Design the leg that holds one rear wheel of an 800 kg floor scrubber under its chassis floor. Take the axle's centre on the leg's outboard face as datum.

- The floor's flat steel underside is 173 mm above; the leg is welded to it.
- The stub axle's 20 mm threaded end passes through the leg. Its shoulder bears on the outboard face, and a 30 mm hexagon nut tightens it from inboard.
- The tyre starts 9 mm outboard, and its middle is 42 mm outboard.
- A splash guard is screwed to the outboard face with two M6 screws, 150 mm up and 32 mm either side of centre.

Loads: 2,600 N upward at the tyre's middle, with 1,300 N sideways at the floor, 125 mm below the axle. It works wet. We build 1,000 a year.

The sideways force decides this part. At the floor weld it adds 1,300 × 298 = 387 N m to the bending from the wheel's offset. A flat 8 mm plate 110 mm wide would see over 400 MPa, far past the yield of S235.

Folding the same plate into a channel solves it at the weld. With a 110 mm web and 55 mm flanges the total moment is about 540 N m and the stress about 46 MPa. Laser cutting and two bends make its shape without tooling, but S235 is too weak at the axle.

The flanges point inboard. That leaves the outboard face flat for the axle's shoulder and the guard, keeps the 9 mm gap to the tyre free, and leaves 94 mm between the flanges for the nut and its spanner.

The axle hole is 20.3 mm. The channel runs 40 mm below it, so the axle is clamped on full plate. Two tapped M6 holes take the guard. Drilled 5 mm, they end 2.5 mm from the bends, so they are drilled and tapped after bending; cut before, they would be pulled out of round.

The web at the axle is the weak spot. There 2,600 × 42 + 1,300 × 125 = 272 N m enters through the web alone, before the flanges share it. On 110 × 8² / 6 = 1,173 mm³ that is about 230 MPa, which leaves S235 no margin. The leg is therefore made of 8 mm S355MC: its yield of 355 MPa gives a factor of 1.5, and it takes the same 10 mm bends and welds well to the floor.

The part in FreeCAD (millimetres):

```python
"""Axle leg."""

import FreeCAD as App
import Part
from FreeCAD import Vector


def grid(xs, ys):
    return [(x, y) for x in xs for y in ys]


def pair(half, middle=0):
    return middle - half, middle + half


BEND = {1.5: 2, 2: 2.5, 3: 4, 4: 5, 5: 6, 6: 8, 8: 10, 10: 20}  # inside radius for each thickness
FLOOR_Z = 298
WHEEL_R = 125
LEG_T = 8  # S355MC: S235 would be at its yield round the axle
SPLASH_SCREWS = grid(pair(32), [150])


def rounded_block(half, back, r):
    """A block from y = -55 to back, with its two upright edges at the back rounded."""
    height = FLOOR_Z - WHEEL_R + 40
    block = Part.makeBox(2 * half, back + 55, height, Vector(-half, -55, -40))
    edges = [e for e in block.Edges
             if e.BoundBox.ZLength > height - 1 and abs(e.CenterOfMass.y - back) < 0.01]
    return block.makeFillet(r, edges)


def holes(d, points, reach=12):
    """Cylinders for holes at points (x, z), as far as reach to either side of the XZ plane."""
    return [Part.makeCylinder(d / 2, 2 * reach, Vector(x, -reach, z), Vector(0, 1, 0)) for x, z in points]


def make_axle_leg():
    """A channel that stands on the axle's centre; its web faces +y."""
    outside = rounded_block(55, 0, BEND[LEG_T] + LEG_T)
    inside = rounded_block(55 - LEG_T, -LEG_T, BEND[LEG_T])
    leg = outside.cut(inside)
    leg = leg.cut(holes(20.3, [(0, 0)]))
    leg = leg.cut(holes(5, SPLASH_SCREWS))  # drilled and tapped M6 after bending
    return leg.removeSplitter()


result = make_axle_leg()
Part.show(result)
```
